At the front of a robot's upper arm, a ring must clamp the outer race of a 110 × 135 × 12 crossed-roller bearing and hold a 125 × 150 × 8 lip seal on the turning hub. From the race's front face, the bearing housing's 173.88 mm rim ends 0.3 mm behind; eight M5 threads on a 162 mm circle start 13 mm behind, reached through the housing; the hub's 125 mm seal track runs from 1 to 18 mm ahead, and a 148 mm flange, cut by two flats 124 mm apart, turns beyond it. In a runaway, a rubber stop standing 90 mm from the axis strikes the ring 10 mm ahead with about 6 kN. The shop is dusty, with oil mist; 100 a year.

The stop's position fixes the outside at 180 mm. I turn the ring from 6061-T6 and paint it black.

Its back face presses on the race from 129 mm diameter outward. The housing's rim lies 0.3 mm lower, so the screws load the bearing. A short skirt, bored 174 mm, slips over that rim and centres the seal; it also backs the screws' friction when the stop strikes.

The seal sits in a 150 mm bore from 9 mm ahead. The bore runs on to the front face at 22 mm, so the 148 mm flange turns inside it with 1 mm to spare. It shields the lip only where it is round: at each of its two flats a gap of up to 13 mm lets dust in to the seal. The seal must therefore be ordered with a dust lip, which runs on the same 125 mm track.

Eight M5 screws pass through, their heads sunk 10 mm with 12 mm of metal below. Between the head recesses and the seal bore 1.25 mm of wall remains, which is the thinnest place.

The part in FreeCAD (millimetres):

```python
"""Collar. z runs forward along the axis; the race's front face lies at z = 144."""

import math
import FreeCAD as App
import Part
from FreeCAD import Vector


def polar(radius, angle):
    return radius * math.cos(math.radians(angle)), radius * math.sin(math.radians(angle))


def bolt_circle(d, count, start=0):
    return [polar(d / 2, start + k * 360 / count) for k in range(count)]


LEAD_IN = 0.5
CLEAR = {3: 3.4, 4: 4.5, 5: 5.5, 6: 6.6, 8: 9, 10: 11, 12: 13.5}  # ISO 273
HEAD = {3: 5.5, 4: 7, 5: 8.5, 6: 10, 8: 13, 10: 16, 12: 18}  # ISO 4762
ROLL_SEAL = 153
COLLAR_D, COLLAR_FRONT, COLLAR_SCREWS = 180, 166, bolt_circle(162, 8, 22.5)


def turned(profile, edge=LEAD_IN):
    """Revolves (diameter, z) corners, listed anticlockwise; square outside corners get a lead-in chamfer."""
    points, outline = [Vector(d / 2, 0, z) for d, z in profile], []
    for before, here, after in zip(points[-1:] + points, points, points[1:] + points[:1]):
        a, b = before - here, after - here
        size = min(edge, a.Length / 2.5, b.Length / 2.5)
        square = min(a.Length, b.Length) > 0.9 and abs(a.dot(b)) < 1e-9 and a.cross(b).y > 0
        outline += [here + a * (size / a.Length), here + b * (size / b.Length)] if square else [here]
    section = Part.Face(Part.makePolygon(outline + outline[:1]))
    return section.revolve(Vector(0, 0, 0), Vector(0, 0, 1), 360)


def sink(z, points, d, depth):
    return [Part.makeCylinder(d / 2, depth, Vector(x, y, z - depth)) for x, y in points]


def counterbored(shape, z, points, m, depth, sunk):
    """Clearance holes for cap screws, whose heads bear at sunk below the face."""
    shape = shape.cut(sink(z, points, CLEAR[m], depth))
    return shape.cut(sink(z, points, HEAD[m] + 1, sunk))


part = turned([(174, 142), (COLLAR_D, 142), (COLLAR_D, COLLAR_FRONT - 2), (COLLAR_D - 4, COLLAR_FRONT), (150, COLLAR_FRONT), (150, ROLL_SEAL),
               (129, ROLL_SEAL), (129, 144), (174, 144)])
part = counterbored(part, COLLAR_FRONT, COLLAR_SCREWS, 5, 22, 10)

result = part.removeSplitter()
Part.show(result)
```
